Between the two metal halves of a motor's terminal box we want a seal that survives being opened by electricians, at up to 100 °C, against dust and splashes.

The joint is flat. From its middle, both halves have a rim 75.7 mm long in x and 69 mm wide in y, with R4 corners. Inside that rim the lower half is open over at most 65.7 × 59 mm, the upper half over 66 × 60 mm. Only two screws pull the halves together, at (0, ±36.5), and each stands in a metal pad 7 mm across that holds the faces 1 mm apart and must make electrical contact. Wires lie close to the opening and shouldn't catch. Number: 3,000 a year, plus spares.

With only two screws at mid-length, the corners get little pressure, so the seal has to be soft. Closed-cell silicone sponge suits that and the temperature. At 1.5 mm thick it closes to the pads' 1 mm, a squeeze of one third; the pads prevent more, so it can recover when the lid comes off.

It is a frame that follows the rim outside, 75.7 × 69 mm, and inside the limit given for the lower half's opening, 65.7 × 59 mm. That makes it 5 mm wide all round and keeps its inner edge from hanging into the wires. At each screw a bite of 7 mm diameter clears the pad. It cuts 1.5 mm into the frame and leaves 3.5 mm of unbroken sponge between screw and inside, so the screws lie outside the seal. The frame is symmetrical and can't be laid in the wrong way. One stroke of a steel-rule die makes it.

The part in CadQuery (millimetres):

```python
"""Lid gasket."""

import math
import cadquery as cq

BOX_W = 65
SLOPE = 25
GASKET_T = 1.5
EAR_PAD_D = 7
JOINT_L = BOX_W / math.cos(math.radians(SLOPE))
RIM_OUT = 2
RIM_R = 4
EAR_Y = 36.5
BOX_WALL = 3
EARS = [(0, -EAR_Y), (0, EAR_Y)]

opening = (
    cq.Workplane("XY")
    .rect(JOINT_L - 2 * BOX_WALL, BOX_W - 2 * BOX_WALL)
    .extrude(GASKET_T)
    .edges("|Z")
    .fillet(1)
)
ear_pads = cq.Workplane("XY").pushPoints(EARS).circle(EAR_PAD_D / 2).extrude(GASKET_T)

gasket = (
    cq.Workplane("XY")
    .rect(JOINT_L + 2 * RIM_OUT, BOX_W + 2 * RIM_OUT)
    .extrude(GASKET_T)
    .edges("|Z")
    .fillet(RIM_R)
    .cut(opening)
    .cut(ear_pads)
)

result = gasket
```
